Motor torque, up to 950 N m at its peak and 1,750 rpm at top speed, has to reach the first planetary stage at the far end of a crawler's gearbox. Take the floor of the motor's splined socket as 0: the socket (18 teeth, module 2, 20°) opens at 38.5 mm, and a bronze thrust face closes the gearbox at 280 mm. Between 121 and 229 mm the part passes through a turning gear with a 42 mm bore, and it is pushed in from the thrust face's side. Three planets (module 4, 38 teeth, shift −0.3, 35 mm wide) run between 233 and 268 mm, on axes 102 mm from the centre. It runs in gear oil, and 200 are made a year.

The centre distance gives 102 × 2 / 4 − 38 = 13 teeth for the sun. So few teeth would be undercut by the hob, so they are shifted by +0.3, which also answers the planets' −0.3. Sun and shaft are one piece, as a tooth root of 44 mm leaves little room for a separate joint.

The spline's tips are 40 mm across, so it passes the 42 mm bore on its way to the motor. Between the toothed ends the shaft is 30 mm, below the spline's 31 mm root. There 950 N m gives 179 MPa of shear.

It has no bearing: the motor holds one end, and three planets centre the other, so they share the load. The length of 279 mm leaves 1 mm of end play in all.

I turn it from 16MnCr5, hob both sets of teeth and case-harden them. The 36 mm end that meets the bronze is ground.

CAD program (build123d, mm):

```python
"""Sun shaft. The first sun, on the shaft that plugs into the motor.

z points to the thrust face; the floor of the motor's socket, the brief's 0, lies at z = -44.5.
"""

from math import acos, atan2, cos, degrees, hypot, pi, radians, sin, tan
from build123d import *

THRUST_PAD_Z = 235.5
MODULE = 4
SHIFT = 0.3
BACKLASH = 0.2
PRESSURE_ANGLE = radians(20)
SUN_TEETH = {1: 13, 2: 19}
PLANET_W = {1: 35, 2: 84}
WASHER_T = 0.91
PLANET_PLAY = 0.48
CARRIER_Z, CARRIER_T = {1: 175.8, 2: 59}, {1: 12, 2: 16}
CARRIER_HUB_D = 110
INPUT_MODULE = 2
INPUT_TEETH = 18
INPUT_Z = (-44, -6)
INPUT_D = 30


def shape(corners, plane=Plane.XY):
    """A face through corners (x, y), or (x, y, radius) where one is rounded."""
    spots = [Vector(c[0], c[1]) for c in corners]
    bends = []
    for k, corner in enumerate(corners):
        back, ahead = ((spots[j] - spots[k]).normalized() for j in (k - 1, (k + 1) % len(spots)))
        half, r = acos(max(-1, back.dot(ahead))) / 2, corner[2] if len(corner) > 2 else 0
        crown = spots[k] + (back + ahead).normalized() * (r / sin(half) - r) if r else None
        bends.append((spots[k] + back * (r / tan(half)), crown, spots[k] + ahead * (r / tan(half))))
    edges = []
    for (a, crown, b), following in zip(bends, bends[1:] + bends[:1]):
        if crown is not None:
            edges.append(Edge.make_three_point_arc(a, crown, b))
        if (following[0] - b).length > 1e-6:
            edges.append(Edge.make_line(b, following[0]))
    face = Face(Wire(edges))
    return plane * (face if face.normal_at().Z > 0 else -face)


def section(corners):
    """A half section (radius, z) to revolve about z."""
    return shape(corners, Plane.XZ)


def polar(r, angle):
    return r * cos(radians(angle)), r * sin(radians(angle))


def flank(module, teeth, shift, thicker, low, high):
    """Points (radius, degrees from the tooth's middle) up an involute flank of 20 degrees."""
    pitch_r = module * teeth / 2
    base, involute = pitch_r * cos(PRESSURE_ANGLE), lambda a: tan(a) - a
    half = (pi * module / 2 + 2 * shift * module * tan(PRESSURE_ANGLE) + thicker) / (2 * pitch_r) + involute(PRESSURE_ANGLE)
    low = max(low, base)
    return [(r, degrees(half - involute(acos(base / r)))) for r in (low + (high - low) * (k / 6) ** 1.5 for k in range(7))]


def root_fillet(module, teeth, shift):
    """Points as for a flank, along the curve that the hob's rounded tip leaves below it."""
    pitch_r, tip = module * teeth / 2, 0.2 * module
    sunk = (1.25 - shift) * module - tip
    offset = (pi * module + BACKLASH) / 4 - (1.25 * module - tip) * tan(PRESSURE_ANGLE) - tip / cos(PRESSURE_ANGLE)
    for normal in map(radians, (0, 25, 42, 54, 62, 66)):
        x, y = sunk * tan(normal) + tip * sin(normal), pitch_r - sunk - tip * cos(normal)
        yield hypot(x, y), degrees(pi / teeth - atan2(x, y) + (sunk * tan(normal) - offset) / pitch_r)


def toothed(module, teeth, shift=0, socket=0):
    """A gear's outline, a tooth on +x. With socket (its backlash): the hole that takes such teeth."""
    if socket:
        side = flank(module, teeth, shift, socket, socket_r(module, teeth, shift), tip_r(module, teeth, shift) + module / 4)
        foot = [(socket_r(module, teeth, shift), side[0][1])]
    else:
        foot = list(root_fillet(module, teeth, shift))
        side = flank(module, teeth, shift, -BACKLASH / 2, foot[-1][0] + 0.1 * module, tip_r(module, teeth, shift))
    (root, toe), step, edges = foot[0], 360 / teeth, []
    for middle in (k * step for k in range(teeth)):
        at = lambda r, a: Vector(polar(r, middle + a))
        edges += [Edge.make_three_point_arc(*(at(side[-1][0], way * side[-1][1]) for way in (-1, 0, 1))), Edge.make_three_point_arc(*(at(root, a) for a in (toe, step / 2, step - toe)))]
        for way in (1, -1):
            edges.append(Edge.make_spline([at(r, way * a) for r, a in side]))
            if side[0][0] > root + 1e-6:
                edges.append(Edge.make_spline([at(r, way * a) for r, a in (*foot, side[0])]))
    face = Face(Wire(edges))
    return face if face.normal_at().Z > 0 else -face


def tip_r(module, teeth, shift=0):
    return module * (teeth / 2 + 1 + shift)


def socket_r(module, teeth, shift=0):
    return module * (teeth / 2 - 0.8 + shift)


def planet_z(stage):
    return CARRIER_Z[stage] + CARRIER_T[stage] + WASHER_T + PLANET_PLAY / 2


def sun_shaft_section():
    tip, spline, z0, end = tip_r(MODULE, SUN_TEETH[1], SHIFT), tip_r(INPUT_MODULE, INPUT_TEETH), planet_z(1), THRUST_PAD_Z - 0.5
    return [(0, INPUT_Z[0]), (spline - 1.5, INPUT_Z[0]), (spline, INPUT_Z[0] + 1.5), (spline, INPUT_Z[1]), (INPUT_D / 2, INPUT_Z[1] + 10), (INPUT_D / 2, z0 - 6),
            (INPUT_D / 2 + 5, z0), (tip, z0), (tip, z0 + PLANET_W[1]), (18, z0 + PLANET_W[1]), (18, end - 1), (17, end), (0, end)]


with BuildPart() as shaft:
    revolve(section(sun_shaft_section()))
    for z, length, teeth in ((INPUT_Z[0], INPUT_Z[1] + 10 - INPUT_Z[0], toothed(INPUT_MODULE, INPUT_TEETH)), (planet_z(1), PLANET_W[1], toothed(MODULE, SUN_TEETH[1], SHIFT))):
        with BuildSketch(Plane.XY.offset(z)):
            Circle(CARRIER_HUB_D / 2)
            add(teeth, mode=Mode.SUBTRACT)
        extrude(amount=length, mode=Mode.SUBTRACT)

result = shaft.part
```
